The drum-shaped cover of a robot's base is held by countersunk M4 screws through its thin top rim. Below each screw lies a metal ear. Design the piece that fills the gap, so that the rim can be clamped without sagging. It must stay with the cover when the cover is taken off.

All sizes are from the screw's axis and the top of the ear:

- The ABS rim's inside is 12 mm above the ear at the screw. It curves down to about 10 mm at 8 mm further out.
- The ear reaches 9 mm to each side.
- A clear ring lies 9 to 12 mm above the ear. Its straight edge passes 5 mm inboard, turned 7.7° from the rim's tangent. The cover slides past that edge.
- Indoor use, hidden. 400 a year.

The top must follow a curved rim, and the piece is small and hidden, so I print it from PA12 powder and leave it as it comes. It is bonded under the rim, with 0.05 mm left for the adhesive, and so comes away with the cover.

It is a block 12 mm square with 2 mm corners and a 4.5 mm hole for the screw. It stands on the ear over its whole foot and fills the height up to the rim, so the screw presses the rim on solid plastic.

The hole is not in the middle. The block reaches only 3.8 mm inboard and 8.2 mm outboard. With the ring's edge turned 7.7°, the nearest corner still passes it by about 0.7 mm; a centred block would reach 6 mm inboard and strike the ring. The inboard wall beside the hole is then 1.55 mm.

CAD program (CadQuery, mm):

```python
"""Rim boss. Bonded under the rim; the rim screw clamps it on an ear of the light carrier."""

import math
import cadquery as cq

FORMED = 3  # wall of the vacuum-formed covers
BASE_TOP_R = 238
RIM_Z, BASE_Z = 214, 230  # outer edge of the sloping rim, top
RIM_R = 208
RIM_ROUND = 25  # outside radius between the sloping rim and the top
RIM_SCREW = (200.5, 27)
RIM_BOSS_W, RING_FLAT = 12, 195.5  # width of the boss under each rim screw; the clear ring's straight edge, from the drum's middle, which it slides past
WHEEL_D = 125
AXLE_Z = WHEEL_D / 2
DRIVE_H = 45
FLOOR_Z = AXLE_Z - DRIVE_H / 2  # top of the floor plate
POST_L = 90
SHELF_T = 3
SHELF_Z = FLOOR_Z + POST_L + SHELF_T
UPPER_POST_L = 80
LIGHT_Z, LIGHT_T = SHELF_Z + UPPER_POST_L, 2  # the carrier of the LED strip
CLEAR = {2: 2.4, 2.5: 2.9, 3: 3.4, 4: 4.5, 5: 5.5}


def under_rim(wall):
    """The space above the light carrier, under the drum's top and the rounded start of its rim."""
    slope = math.atan2(BASE_Z - RIM_Z, BASE_TOP_R - RIM_R)
    round_x = RIM_R - RIM_ROUND * math.tan(slope / 2)
    round_z = BASE_Z - RIM_ROUND
    radius = RIM_ROUND - wall

    def on_round(angle):
        return round_x + radius * math.sin(angle), round_z + radius * math.cos(angle)

    return (
        cq.Workplane("YZ")
        .moveTo(0, LIGHT_Z)
        .lineTo(0, BASE_Z - wall)
        .lineTo(*on_round(0))
        .threePointArc(on_round(slope / 2), on_round(slope))
        .lineTo(on_round(slope)[0], LIGHT_Z)
        .close()
        .revolve(360, (0, 0), (0, 1))
    )


inner = RIM_SCREW[0] - RING_FLAT - 1.2
height = BASE_Z - LIGHT_Z
boss = (
    cq.Workplane("XY")
    .center(RIM_BOSS_W / 2 - inner, 0)
    .rect(RIM_BOSS_W, RIM_BOSS_W)
    .extrude(height)
    .edges("|Z")
    .fillet(2)
    .cut(cq.Workplane("XY").circle(CLEAR[4] / 2).extrude(height))
    .intersect(under_rim(FORMED + 0.05).translate((-math.hypot(*RIM_SCREW), 0, -LIGHT_Z - LIGHT_T)))
)

result = boss
```
